Each rear corner of our driverless stacker has a sprung caster whose two guide posts slide in sleeves, and something has to hold those sleeves in the chassis. That's this part: two a truck, 600 a year.

From the fork face (x) and centre plane (y), the bay is bounded by the front wall at x = 208, an upright plate at y = 190, the rear skirt at x = 460 and the side skirt at y = 404. The skirt cuts the corner at 45 degrees, about 72 along each side. The sleeves are 35 outside, at y = 296, x = 264 and 400, and their flanges seat from below at z = 222. Stay under z = 240.

On a bad floor lip each sleeve pushes up with 3.3 kN and tilts fore and aft with about 210 N·m. Leads also pass, in grommets for 16.5 holes, at x, y = 228, 210; 396, 367; 430, 225 and 430, 265; each side uses three of these four places. The other side is a mirror image.

All four edges of the bay are steel, so a flat plate welded all round is the stiffest thing I can put there. It is 10 mm S235, laser-cut to the bay's outline with the corner taken off at 45 degrees.

The sleeves sit at mid-span between upright and side skirt, 214 apart. Half the deck's length, less the hole, leaves a strip about 90 wide. The upright holds its end fast, but the side skirt is only 6 thick and stops at the deck's top, so I count that end as hinged. At the sleeve the strip then carries 5 × 3.3 × 214 / 32 = 110 N·m, or 74 MPa; at the upright it's 132 N·m, but over the full 126 of width, so 63. The tilt splits to both sides of the sleeve, 105 N·m each; over roughly 100 mm of plate that adds 63. At the sleeve that's some 137 MPa together, just under 60% of yield.

The sleeve holes are 35.4, so the sleeves slip in from below and can be lined up before welding. The four lead holes are 16.5. Being flat and without countersinks, the same plate turned over serves the other side.

CAD program (build123d, mm):

```python
"""Caster deck. x and y are the brief's; z = 0 is its underside, 222 above the floor."""

import math
from build123d import *

WALL_X = 200
WALL_T = 8
INSIDE_X = WALL_X + WALL_T
BODY_HALF, REAR_X, CORNER = 410, 466, 76
SKIRT_T = 6
SKIRT_R = 8
WALL_HALF = BODY_HALF - SKIRT_T
CHARGE_Y = -245
CHARGE_PITCH = 40
EYE_RISER = (396, 367)
GROMMET_HOLE = 16.5
PIER_T = 20
PIER_Y = 180
CASTER_X = 332
CASTER_Y = 296
POST_OFFSET = 68
DECK_T = 10
SLEEVE_D = 35
RISER_AT = (228, 210)
CHARGE_RISER_X = 430
SIDES = (-1, 1)
CUT = Mode.SUBTRACT


def outline(*points, mode=Mode.ADD):
    """A polygon, in either sense; a point's third number rounds that corner."""
    flat = [p[:2] for p in points]
    area = sum(a[0] * b[1] - b[0] * a[1] for a, b in zip(flat, flat[1:] + flat[:1]))
    with BuildSketch() as shape:
        Polygon(*(flat if area > 0 else flat[::-1]), align=None)
        for u, v, radius in (p for p in points if len(p) == 3):
            fillet(shape.vertices().sort_by_distance((u, v, 0))[0], radius)
    add(shape.sketch, mode=mode)


def holes(diameter, points):
    with Locations(*points):
        Circle(diameter / 2, mode=CUT)


DECK_LEADS = [RISER_AT, EYE_RISER] + [(CHARGE_RISER_X, -CHARGE_Y + s * CHARGE_PITCH / 2) for s in SIDES]  # for leads

rear, cut = REAR_X - SKIRT_T, CORNER - SKIRT_T * (2 - math.sqrt(2))
with BuildPart() as deck:
    with BuildSketch():
        outline((INSIDE_X, PIER_Y + PIER_T / 2), (rear, PIER_Y + PIER_T / 2), (rear, WALL_HALF - cut, SKIRT_R + 4), (rear - cut, WALL_HALF, SKIRT_R + 4), (INSIDE_X, WALL_HALF))
        holes(SLEEVE_D + 0.4, [(CASTER_X + s * POST_OFFSET, CASTER_Y) for s in SIDES])
        holes(GROMMET_HOLE, DECK_LEADS)
    extrude(amount=DECK_T)

result = deck.part
```
